The barrel is the razor's main grip, held in wet, soapy fingers while the knob below it is turned. Datum: the foot of the threaded sleeve inside it; distances run toward the tail unless I say otherwise.

The sleeve's foot reaches 7.5 mm headward from the datum: 2 mm of 9.51 mm pilot at the head end, then knurl crests of 9.57 mm. The barrel is pressed over it, and must squeeze it and stand on its end. A turning collar comes down to 8.9 mm headward. The knob's shoulder is at 25.0 mm. From it a 9.8 mm neck enters the barrel for 5.2 mm, with a groove 1.3 mm wide and 9.1 mm across at its bottom, 2.9 mm from the shoulder. The knob must turn there but never come off, even at 250 N. A sliding collar, 9.4 mm across, has its upper face at 18.3 mm, and must be stopped after rising 5.5 mm.

200,000 a year. The shop has no oven.

Holding the knob without a loose ring means closing metal over its neck, so the barrel is ductile C260, turned from drawn fluted tube. It is 33.5 mm long and 11.8 mm across.

The head end is bored 9.5 mm for 8.5 mm, and the sleeve's foot stands on the shoulder there. The tail has a 9.9 mm socket, 12.2 mm deep, whose floor stops the sliding collar after its 5.5 mm. Between them the bore is 8.5 mm.

With the knob's neck in place, a groove 0.5 mm deep is rolled outside and throws up a rib inside, 0.35 mm high and 1.2 mm wide. At 250 N it shears at 250 / (31 x 1.2) = 7 MPa.

Eighteen flutes, 0.3 mm deep, with knurled lands between them give wet fingers a hold. Drawn brass can crack in ammonia, so the barrel goes outside for an hour at 260 C before plating. Pressing and rolling put some stress back, which needs a test.

The model, in FreeCAD:

```python
"""Barrel.

z = 0 is its head end, 8.5 mm headward of the brief's datum, and z runs toward the head: the datum is at z = -8.5, the tail end at -33.5.
BARREL_Z and SLEEVE_Z are levels along the whole razor, from another zero; only their difference counts here.
"""

from math import atan2, degrees, pi
import FreeCAD as App
import Part
from FreeCAD import Vector

BARREL_Z, BARREL_L, BARREL_D, RIB_AT, RIB_R, RIB_SINK = -31.2, 33.5, 11.8, 2.9, 0.9, 0.5
FLUTES, FLUTE_R, FLUTE_DEPTH, EDGE_BREAK = 18, 0.4, 0.3, 0.3
KNURL_LEAD, KNURL_DEPTH = 20, 0.15  # a rolled diamond knurl, one start of each hand for each land
BARREL_KNURL = (-EDGE_BREAK, RIB_AT + RIB_R - BARREL_L)
MOUTH = 0.15
SLEEVE_Z = -21
SLEEVE_L = 18.7
SLEEVE_SEAT = 9.5
STROKE, LOCK = 4.8, 0.7  # together the sliding collar's rise, 5.5 mm
BARREL_BORE, SOCKET_D, RIB_H, RIB_W = 8.5, 9.9, 0.35, 1.2
KNOB_NECK_L = 5.2
DRIVE_COLLAR_L = 1.5
SOCKET_L = KNOB_NECK_L + DRIVE_COLLAR_L + LOCK + STROKE

ORIGIN, X, Z = Vector(0, 0, 0), Vector(1, 0, 0), Vector(0, 0, 1)


def fluted_bar(d, length):
    """The outside of the drawn fluted tube, as a solid; the bores are cut later."""
    flute = Part.makeCylinder(FLUTE_R, length, Vector(d / 2 - FLUTE_DEPTH + FLUTE_R, 0, -length))
    flutes = [flute.rotated(ORIGIN, Z, k * 360 / FLUTES) for k in range(FLUTES)]
    return Part.makeCylinder(d / 2, length, Vector(0, 0, -length)).cut(flutes)


def knurl(d, top, bottom):
    """The crossed vee grooves on the lands of a fluted bar."""
    pitch, slant, h = KNURL_LEAD / FLUTES, degrees(atan2(KNURL_LEAD, pi * d)), 2 * KNURL_DEPTH
    vee = Part.Face(Part.makePolygon([
        Vector(0, -pitch, 0), Vector(h, -pitch, -h), Vector(h, -pitch, h), Vector(0, -pitch, 0),
    ])).extrude(Vector(0, 2 * pitch, 0))
    right, left = [vee.rotated(ORIGIN, X, hand * slant) for hand in (1, -1)]
    width, height = pi * d / FLUTES - FLUTE_R / 2, pitch - 0.02
    land = Part.makeBox(2 * h, width, height, Vector(-h, -width / 2, -height / 2))
    cross = right.fuse(left).common(land).Solids[0]
    return Part.makeCompound([
        cross.translated(Vector(d / 2 - KNURL_DEPTH, 0, top - (row + 0.5) * pitch))
        .rotated(ORIGIN, Z, (k + 0.5) * 360 / FLUTES)
        for k in range(FLUTES) for row in range(int((top - bottom) / pitch))
    ])


def counterbore(d, depth, bore):
    """Profile of a counterbore with a chamfered mouth, from the face inward."""
    return [(d / 2 + MOUTH, 0), (d / 2, -MOUTH), (d / 2, -depth), (bore / 2, -depth)]


BARREL_SEAT = counterbore(SLEEVE_SEAT, BARREL_Z - SLEEVE_Z + SLEEVE_L, BARREL_BORE)
BARREL_SOCKET = counterbore(SOCKET_D, SOCKET_L, BARREL_BORE)
rolled = True

out, e = BARREL_D / 2, EDGE_BREAK
profile = [
    *BARREL_SEAT[::-1], (out - e, 0), (out + e, -2 * e), (out + e, 2 * e - BARREL_L), (out - e, -BARREL_L),
    *[(r, -BARREL_L - z) for r, z in BARREL_SOCKET],
]
points = [Vector(r, 0, z) for r, z in profile]
turned = Part.Face(Part.makePolygon(points + points[:1])).revolve(ORIGIN, Z, 360)
if rolled:  # the groove outside throws up the rib that holds the knob
    groove = Part.makeTorus(out - RIB_SINK + RIB_R, RIB_R).translated(Vector(0, 0, RIB_AT - BARREL_L))
    rib_base = Vector(0, 0, RIB_AT - BARREL_L - RIB_W / 2)
    rib = Part.makeCylinder(SOCKET_D / 2 + RIB_H, RIB_W, rib_base).cut(
        Part.makeCylinder(SOCKET_D / 2 - RIB_H, RIB_W, rib_base)
    )
    turned = turned.cut(groove).fuse(rib)

barrel = fluted_bar(BARREL_D, BARREL_L).common(turned).cut(knurl(BARREL_D, *BARREL_KNURL))

result = barrel
Part.show(result)
```
